- Turns with an oven door's handle and makes it click and stay in two positions, 90° apart.
- Shaft: 12 mm round with two flats 9.5 mm apart.
- Two sprung balls press on its front face, opposite each other at 15.5 mm radius. Each is 4.5 mm across, comes out 1.5 mm at most and pushes with 15 N fully out to 30 N fully in. Their housings end 0.3 mm in front of the disc.
- Holding torque wanted: 0.5 to 1.5 N m.
- Room: two screw heads, 7.6 mm across, sit 25 mm from the axis, level with the disc's front.
- Along the shaft there is 3 mm for it.
- The balls are hardened, and roll over the face at every opening, warm and without grease.
- 2,000 a year.

Hard balls would soon groove a soft disc, so it is stainless 420, laser-cut from 3 mm sheet and hardened to 48 HRC. Plain through-holes make the pockets, so there is nothing to machine.

It has four holes, not two. The balls sit in one pair with the handle down, and a quarter turn brings the other pair under them.

Each hole is 3.5 mm, so a 4.5 mm ball sinks 0.84 mm and rests on the rim at 51°. With the 0.3 mm gap it is then 1.14 mm out and pushes with about 18.6 N. To climb out takes 2 x 18.6 x tan 51° x 15.5 = 0.7 N m before friction, inside the wanted range.

The disc is 40 mm across. That leaves 2.75 mm of metal outside the holes and 1.2 mm to the screw heads. The bore has flats 9.7 apart in a 12.3 round, a sliding fit even after hardening.

The part in CadQuery (millimetres):

```python
"""Detent disc."""

import cadquery as cq

PLATE = 3
GAP = 0.2
HANDLE_TURN = 90
SPINDLE_D = 12
DETENT_R, DETENT_D, DETENT_HOLE, DETENT_FLATS = 15.5, 40, 3.5, 9.5  # two sprung balls hold the handle down and up with about 1 N m
CAM_PLAY = 0.3

bore = (
    cq.Workplane("XY")
    .circle((SPINDLE_D + CAM_PLAY) / 2)
    .extrude(-PLATE)
    .intersect(cq.Workplane("XY").rect(DETENT_FLATS + GAP, 2 * SPINDLE_D).extrude(-PLATE))
)
disc = (
    cq.Workplane("XY")
    .circle(DETENT_D / 2)
    .extrude(-PLATE)
    .cut(bore)
    .polarArray(DETENT_R, 45, 360, 360 // HANDLE_TURN)
    .hole(DETENT_HOLE)
)

result = disc
```
